- Keeps hubs, pulleys and hollow gearbox shafts from walking off their keyed shafts on a mower. One part for all six places, 360 a year.
- Shafts: 28 or 30 mm in diameter, tapped M10 in the end. Each end stands 1 mm below the face of the piece that it carries.
- The washer lies on that face, round the bore, which in the hubs and pulleys is the floor of a recess 42 mm wide and at least 10 mm deep. The bore's keyway, 8 mm wide and 3.3 mm deep, runs out through the face.
- An M10 bolt presses on it through a lock washer of 16 mm outside diameter.
- Load: 1.5 kN axially when the machine turns; the bolt is set to a clamp of 8 kN.
- Damp, vibration, frequent reversals.

The washer bridges an open bore: the bolt presses at 8 mm radius, and the face carries it from 15 mm outward. A standard large M10 washer is only 30 mm across and wouldn't span it.

I make it 38 mm across, 4 mm thick, with a 10.5 mm hole. It overlaps a 30 mm bore by 4 mm, of which the 0.5 mm chamfer leaves 3.5 mm to bear. At the keyway only 0.2 mm of flat is left, and none at its corners, so the washer bridges those 8 mm and bears on the rest of the face. It drops into the 42 mm recess with 2 mm to spare all round.

With 8 kN, the ring's bending moment is 8,000 x 7 / (2 x 3.14) = 8.9 N m. Its section, 13.75 mm wide and 4 mm thick, has a modulus of 37 mm³, so the stress averages about 243 MPa over the width. In so wide a ring it peaks at the hole's edge, at 6 x 8,913 / (4² x 5.25 x ln(19 / 5.25)) = 495 MPa. Normalised C45 yields at about 305 MPa, so that edge yields a little at the first tightening. The whole section gives way only at 55 mm³ x 305 MPa = 16.8 N m, which is a clamp of 15 kN, so C45 bears the 8 kN; the full preload of an M10 8.8 bolt, some 27 kN, would bend it, so the tightening has to be limited.

It is turned from bar, which gives flat faces, and zinc-plated against damp.

CAD program (build123d, mm):

```python
"""End washer."""

from build123d import *

WASHER_D = 38
WASHER_BORE = 10.5
WASHER_T = 4


def half_section(outside, inside=(), edge=0.5):
    """The half section of a turned piece along z: steps of (diameter, length) from z = 0. Its standing edges are chamfered."""
    def steps(rows):
        z, points = 0, []
        for d, length in rows:
            points += [Vector(d / 2, 0, z), Vector(d / 2, 0, z := z + length)]
        return points
    outer = steps(outside)
    ring, points = outer + steps(inside or [(0, outer[-1].Z)])[::-1], []
    for a, p, b in zip(ring[-1:] + ring, ring, ring[1:] + ring[:1]):
        broken = p.X > 0 and (p - a).cross(b - p).Y < 0 and min((p - a).length, (b - p).length) > 2 * edge
        points += [p + (a - p).normalized() * edge, p + (b - p).normalized() * edge] if broken and edge else [p]
    return Face(Wire.make_polygon(points))


outside = WASHER_D
bore = WASHER_BORE
length = WASHER_T
edge = 0.5

with BuildPart() as part:
    revolve(half_section([(outside, length)], [(bore, length)], edge), Axis.Z)

result = part.part
```
